A chiller's open water tank needs a cover that keeps dust out and damp room air away from the cold water. The operator lifts it off by hand, without tools, to clean a strainer. Heights count from the tank's rim.

- Tank: 370 × 324 mm outside, with 1.2 mm walls on which the cover rests.
- Insulation 8 mm thick surrounds the walls and ends 2 mm below the rim. The cover must overlap it.
- Lagged pipes pass close outside the back and one side; within 14 mm of the walls their tops are 17 mm below the rim.
- A bare pipe for the level gauge, 13.5 mm thick, comes out of the front wall; its top is 15.25 mm below the rim.
- A deck lies 98 mm above the rim. The cover leaves sideways through an opening 425 mm wide, along the tank's 324 mm direction.
- Its upper face will carry 8 mm of insulation.
- Water vapour below; water at 10 to 25 °C.
- Needed: 600 a year.

Nothing but its own weight holds this cover, so its shape has to locate it. It is a shallow tray, 390.4 × 344.4 mm, with four rims folded down. They stand 9 mm outside the tank's walls, which leaves 1 mm round the 8 mm insulation: the cover drops on easily and can't slide off.

The rims are 15 mm deep overall and reach 13.8 mm below the tank's rim. There they overlap the insulation by 12 mm and still clear the lagged pipes by 3 mm and the gauge's pipe by 1.45 mm. Rims of 20 mm would sit on the pipes and hold the cover open.

To take it off, one lifts it by 14 mm, for which the 98 mm under the deck is ample, and draws it out sideways.

The sheet is 1.2 mm stainless 304, laser-cut, folded and passivated, since its underside is always damp. The folded rims stiffen it, and it weighs about 1.5 kg. The corners stay open; they don't have to hold water, so welding them would gain nothing.

The model, in FreeCAD:

```python
"""Tank lid. z = 0 lies on its upper face, 1.2 mm above the tank's rim."""

import math

import FreeCAD as App
import Part
from FreeCAD import Vector

EZ = Vector(0, 0, 1)
TANK_X = (-127, 243)
TANK_Y, TANK_T, FOAM_T = (-420, -96), 1.2, 8
TANK_W, TANK_L = (b - a for a, b in (TANK_X, TANK_Y))
LID_RIM, LID_OVER = 15, FOAM_T + TANK_T + 1


def channel(width, depth, t, length):
    """A U whose back lies at 0 and whose legs hang down. It runs along y, and its bends have an inside radius of t."""
    y = -length / 2
    x = width / 2 - 2 * t  # the bends are centred at x and -x, 2 * t below the back

    def line(a, b):
        return Part.LineSegment(Vector(a[0], y, a[1]), Vector(b[0], y, b[1])).toShape()

    def bend(side, r):
        d = r * math.sqrt(0.5)
        return Part.Arc(
            Vector(side * (x + r), y, -2 * t),
            Vector(side * (x + d), y, d - 2 * t),
            Vector(side * x, y, r - 2 * t),
        ).toShape()

    section = Part.Wire([
        line((x + 2 * t, -depth), (x + 2 * t, -2 * t)),
        bend(1, 2 * t),
        line((x, 0), (-x, 0)),
        bend(-1, 2 * t),
        line((-x - 2 * t, -2 * t), (-x - 2 * t, -depth)),
        line((-x - 2 * t, -depth), (-x - t, -depth)),
        line((-x - t, -depth), (-x - t, -2 * t)),
        bend(-1, t),
        line((-x, -t), (x, -t)),
        bend(1, t),
        line((x + t, -2 * t), (x + t, -depth)),
        line((x + t, -depth), (x + 2 * t, -depth)),
    ])
    return Part.Face(section).extrude(Vector(0, length, 0))


def tray(width, height, depth, t):
    """A sheet with its face at z = 0 and four rims folded toward -z."""
    sides = channel(width, depth, t, height - 4 * t)
    ends = channel(height, depth, t, width - 4 * t).rotated(Vector(0, 0, 0), EZ, 90)
    return sides.fuse(ends).removeSplitter()


lid = tray(TANK_W + 2 * LID_OVER, TANK_L + 2 * LID_OVER, LID_RIM, TANK_T)

result = lid
Part.show(result)
```
